Two of these hang a cart's 22 mm handle bar under a 10 mm steel plate, to which they are welded. With the bar's axis as datum, the plate's underside is 17 mm above, its rear edge 24 mm behind and the column's back 49 mm in front. If someone lifts half of the 100 kg cart by one handle, the nearer of the two takes about 840 N, up, down or to the rear. Hands come close to it. The yearly need is 400.

I cut it from 6 mm S235 by laser, hole included, so that it needs no machining before it is welded. The hole is 22.2, which lets the bar slide through both lugs before welding.

The plate is 58 long and 38 high. Its long upper edge is there for the weld: a rearward pull of 840 N at 17 mm is 14 N m, and 6 x 58²/6 = 3,364 mm³ brings that to 4 MPa. Level with the hole's middle 35.8 x 6 = 215 mm² remains, again 4 MPa. Behind and below the hole there is 9.9 of steel, above it 5.9. The rear edge stops 3 short of the plate's edge, and the front one 12 short of the column. The two lower corners are rounded to 8, since hands reach there.

The model, in FreeCAD:

```python
"""Handle lug, drawn lying flat: the origin is on the bar's axis, x runs forward to the column and y up to the plate."""

import FreeCAD as App
import Part
from FreeCAD import Vector

CART_H = 1012
CONSOLE_BACK = -145
CONSOLE_T = 10
SPINE_TOP = CART_H - CONSOLE_T
BAR_X = -121
BAR_Z = 985
BAR_D = 22
LUG_T = 6
LUG_L = 58
LUG_H = 38

top, back = SPINE_TOP - BAR_Z, CONSOLE_BACK + 3 - BAR_X
lug = Part.makeBox(LUG_L, LUG_H, LUG_T, Vector(back, top - LUG_H, 0))

# the two upright edges at the bottom of the lug
corners = [
    e for e in lug.Edges
    if abs(e.CenterOfMass.z - LUG_T / 2) < 0.001 and abs(e.CenterOfMass.y - (top - LUG_H)) < 0.001
]
lug = lug.makeFillet(8, corners)
lug = lug.cut(Part.makeCylinder(BAR_D / 2 + 0.1, LUG_T + 2, Vector(0, 0, -1)))

result = lug
Part.show(result)
```
